A half shaft releases a circuit breaker's latch. How deep the latch bites on it is set by a screw, and this part holds that screw.

- Datum: the half shaft's axis, y rearward, z up; x from the face of the steel partition beside it.
- The screw is M5 x 25 and stands upright at x = 14, y = 16. Its tip meets the top of a tail on the half shaft at z = -4.5. Head and lock nut are reached from above.
- The latch bites at a radius of 6 mm. The bite is to be 1.2 mm, set in fine steps, and must stay as set.
- A spring 10.5 mm across runs upright at x = 14, y = 31. It pulls the tail up with 1.1 N/mm x 9.2 mm = 10.1 N, so the screw feels 10.1 x 31/16 = 19.6 N.
- The partition belongs to a welded frame used indoors.
- One per breaker, 1,000 a year.

With less than 20 N on the screw, strength doesn't size this lug. The thread and the spring beside it do.

It is a flat piece of S235, cut by laser, tapped and welded to the partition. The same steel as the frame makes that weld simple. At 6 mm thick it gives the M5 screw seven turns of thread, and its flat top seats the lock nut.

One turn moves the screw 0.8 mm. The tail rests 16 mm from the half shaft's axis and the latch bites at 6 mm, so a turn changes the bite by 0.8 x 6/16 = 0.3 mm. That is fine enough to set 1.2 mm by hand.

The lug is 14 mm wide, 7 mm to each side of the screw. Its rear edge then stays 2.7 mm clear of the spring. It reaches 21 mm from the partition, 7 mm past the screw, and its free corners are rounded to 4 mm.

The model, in CadQuery:

```python
"""Setting lug. Carries the screw on which the half shaft's tail rests.

Drawn at its place in the breaker: the partition's face is x = -186, the half shaft's axis y = 65, z = 256.
"""

import cadquery as cq

OUTER_X = 186
RESET_X = -172
SETTING_Y = 81
SETTING_LUG_Z = 268
SETTING_LUG_T = 6

tip, under = RESET_X + 7, SETTING_LUG_Z - SETTING_LUG_T
length = tip + OUTER_X

result = (
    cq.Workplane("XY", origin=(-OUTER_X, SETTING_Y, under))
    .box(length, 14, SETTING_LUG_T, centered=(False, True, False))
    .edges("|Z and >X")
    .fillet(4)
    .cut(
        cq.Workplane("XY", origin=(RESET_X, SETTING_Y, under))
        .circle(5 / 2)
        .extrude(SETTING_LUG_T)
    )
)
```
